The upright of a rolling antenna stand guides a sliding mast. Origin: centre of its lower end, z up, in mm.

- Three 50 square arms butt on planes 25 from the axis (front, left, right), z 0 to 50. Each has four M5 screws. Looking outward, they are 13.5 left at z 20.1 and 38.1, and 13.5 right at z 11.1 and 29.1.
- On the same sides an M5 screw, driven from outside, holds a brace at z 240.
- A 37.6 wide guide slides inside with 0.4 play. It is a cross, and passes between corner legs that the arm and collar screws thread into.
- A collar sits at z 740. Its M4 screws are 13.5 either side of centre: rear at z 714, left at z 724.
- A 10 mm pin, end chamfered 1, enters from the rear at z 156 or 256 and mustn't emerge in front. Its O-ring stands 10.6 across. A falling mast loads it with 2.5 kN.
- Bending 59 N·m; non-conducting; rain.
- 200 a year.

The arms and the guide set a 50 mm square outside and a 38 mm bore, which leaves 6 mm walls. I use tube of PBT with 30 % glass: it doesn't conduct, and it is about three times as stiff as acetal. It is sawn to 740 mm and drilled in a jig.

Bending is mild. At the upper pin hole, 59 N·m × 25 mm / 285,000 mm⁴ gives 5 MPa.

Arm and collar screws pass through plain 5.5 and 4.5 mm holes and pull on parts inside. The brace screws have nothing behind them, so their 7.2 mm holes take bonded M5 brass inserts as long as the wall is thick.

Each pin hole is 10.1 mm, through the rear wall and 4.5 mm into the front one, so 1.5 mm stays closed. The seat in the front wall is finished with a flat-ended cutter, because a drill's 3 mm point would break through. Behind the pin's chamfer 3.5 mm bears: half the load, 1.25 kN over 10 × 3.5 mm, is 36 MPa. An 11.2 mm countersink leads the O-ring in without shaving it.

The part in CadQuery (millimetres):

```python
"""Column."""

import math

import cadquery as cq

CLEAR = {3: 3.4, 4: 4.5, 5: 5.5, 6: 6.6}
INSERT_HOLE = 7.2
CASTOR_H = 70
TUBE = 50
TUBE_R = 5
COLUMN_L, SIDE_ARM_L, FRONT_ARM_L = 740, 325, 695
COLUMN_WALL = 6  # as thick as the inserts are long
ARMS = [(0, FRONT_ARM_L), (90, SIDE_ARM_L), (-90, SIDE_ARM_L)]  # heading and length
BLOCK_PLAY = 0.8
BLOCK_Z = -BLOCK_PLAY / 2
JOINT_SCREW_PITCH = 18
BRACE_SCREW_Z = 190
STOP_PIN_D = 10
STOP_PIN_HOLE = 10.1
STOP_PIN_DEPTH = 48.5
RING_MOUTH_D, RING_MOUTH_ANGLE = 11.2, 60  # a countersink leads the ring into either hole
CORNER_AT = 13.5
BUSH_H = 10
PLUG_FLOOR = 5
BUFFER_H = 5
RAISED = 316
MAST_Z = CASTOR_H + PLUG_FLOOR + BUFFER_H + BUSH_H + RAISED
COLLAR_SCREWS = [(180, -26), (90, -16)]
ANTENNA_Z = 1168
CLAMP_DOWN, SAFE_HEIGHT = -3, 1100  # the antenna's clamp can slide 3 down the mast; the upper pin hole then stops the antenna 1100 above the floor, where it still turns clear of the front brace
TEST_HEIGHT = 1000
PIN_DOWN = [height - ANTENNA_Z - CLAMP_DOWN for height in (SAFE_HEIGHT, TEST_HEIGHT)]
STOP_PIN_Z = [MAST_Z + down - BUSH_H - STOP_PIN_D / 2 - CASTOR_H for down in PIN_DOWN]
SIDES = (-1, 1)


def on_wall(heading, *holes):
    """Places on one of the column's outer faces, given across it and upward."""
    c, s = math.cos(math.radians(heading)), math.sin(math.radians(heading))
    plane = cq.Plane(origin=(TUBE / 2 * c, TUBE / 2 * s, 0), xDir=(-s, c, 0), normal=(c, s, 0))
    return cq.Workplane(plane).pushPoints(holes)


JOINT_SCREWS = [(side * CORNER_AT, (row + side / 2) * JOINT_SCREW_PITCH / 2) for side in SIDES for row in SIDES]  # staggered, to pass the next arm's


def bore(seats, d, depth):
    return seats.circle(d / 2).extrude(-depth)


column = (
    cq.Workplane("XY")
    .rect(TUBE, TUBE)
    .extrude(COLUMN_L)
    .edges("|Z")
    .fillet(TUBE_R)
    .faces(">Z")
    .workplane(origin=(0, 0, COLUMN_L))
    .rect(TUBE - 2 * COLUMN_WALL, TUBE - 2 * COLUMN_WALL)
    .cutThruAll()
)

for heading, _ in ARMS:
    joint_seats = on_wall(heading, *[(y, TUBE / 2 + BLOCK_Z + z) for y, z in JOINT_SCREWS])
    insert_seat = on_wall(heading, (0, TUBE + BRACE_SCREW_Z))
    column = column.cut(bore(joint_seats, CLEAR[5], COLUMN_WALL))
    column = column.cut(bore(insert_seat, INSERT_HOLE, COLUMN_WALL))

for heading, z in COLLAR_SCREWS:
    collar_seats = on_wall(heading, *[(side * CORNER_AT, COLUMN_L + z) for side in SIDES])
    column = column.cut(bore(collar_seats, CLEAR[4], COLUMN_WALL))

column = (
    column.copyWorkplane(on_wall(180, (0, 0)))
    .pushPoints([(0, z) for z in STOP_PIN_Z])
    .cskHole(STOP_PIN_HOLE, RING_MOUTH_D, RING_MOUTH_ANGLE, depth=STOP_PIN_DEPTH)
)

result = column
```
